Two upright frames hold the two bars on which a camera operator braces his feet while riding a crane, and two are needed a year. The bars are round tubes of 25.4 mm, 248.5 mm long, and lie across between the frames. Measured from the floor plate below the feet, the lower bar's centre is 26 mm up; the upper one is 112 mm up and 70 mm further back. The floor plate ends 31.4 mm ahead of the lower bar's centre and 101 mm behind it. It is 3.04 mm thick and lies on square tubes of 50.8 mm, one across below the front feet and one lengthwise below the outer frame; under the inner frame's rear leg it has no support. A cross member of the crane runs 1 mm behind the plate. The operator may push with 1,000 N on either bar, downwards or forwards.

The frame is one flat piece of 9.53 mm S235, laser-cut and welded upright to the floor plate. The bars butt against its inner face, so it needs no holes. At least 9 mm of plate surrounds each bar for the fillet weld.

The outline is a triangle on two feet. A sloping strut about 47 mm wide runs under both bars, and a 30 mm leg stands under the upper one. The space between them is cut away. The feet keep within the floor plate, 31 mm ahead of the lower bar and 92 mm behind it.

The worst push is forwards on the upper bar. Near the bar's end one frame takes almost all of it, which lifts the rear leg with 1,000 × 112 / 86 = 1,300 N, or 4.6 MPa. The floor plate alone doesn't hold that under the inner frame, whose rear leg stands 60 mm behind the front tube: spread over a width of 130 mm, the pull makes 1,300 × 60 / (130 × 3.04² / 6) = 390 MPa, and S235 yields at 235 MPa. The platform's designer is therefore asked for another square tube of 50.8 × 3 mm, 84.6 mm long, centred below the inner frame and welded to the front tube, to the cross member and, along both its sides, to the plate. It is welded in from below, before the amplifier box and the frames go on. The pull then bends the plate only across the tube's width: shared by 64 mm of the plate's length, it makes 1,300 × 50.8 / 4 / (64 × 3.04² / 6) = 167 MPa, which the plate holds. The tube is part of the platform, so the model below has only the frame. The upper corners, near the operator's shins, are rounded to 10 mm.

The model, in FreeCAD:

```python
"""Foot frame, from the side.

x runs backwards, with the lower bar's centre at x = -862; y is the height above the floor plate.
"""

import math

import FreeCAD as App
import Part
from FreeCAD import Vector

PLATE10 = 9.53
FOOT_FRAME = [(-893, 0), (-850, 0), (-800, 62), (-800, 0), (-770, 0), (-770, 130, 10), (-800, 140, 10), (-893, 22, 10)]


def outline(points):
    """A closed outline; a point's third number rounds that corner."""
    flat = [Vector(p[0], p[1], 0) for p in points]
    corners = []
    for i, point in enumerate(points):
        corner = flat[i]
        if len(point) > 2:
            size = point[2]
            back = (flat[i - 1] - corner).normalize()
            ahead = (flat[(i + 1) % len(flat)] - corner).normalize()
            half = back.getAngle(ahead) / 2
            reach = size / math.tan(half)
            middle = corner + (back + ahead).normalize() * (size / math.sin(half) - size)
            corners.append((corner + back * reach, middle, corner + ahead * reach))
        else:
            corners.append((corner,))

    edges = []
    for i, corner in enumerate(corners):
        edges.append(Part.LineSegment(corners[i - 1][-1], corner[0]).toShape())
        if len(corner) == 3:
            edges.append(Part.Arc(*corner).toShape())
    return Part.Face(Part.Wire(edges))


frame = outline(FOOT_FRAME).extrude(Vector(0, 0, PLATE10))

result = frame
Part.show(result)
```
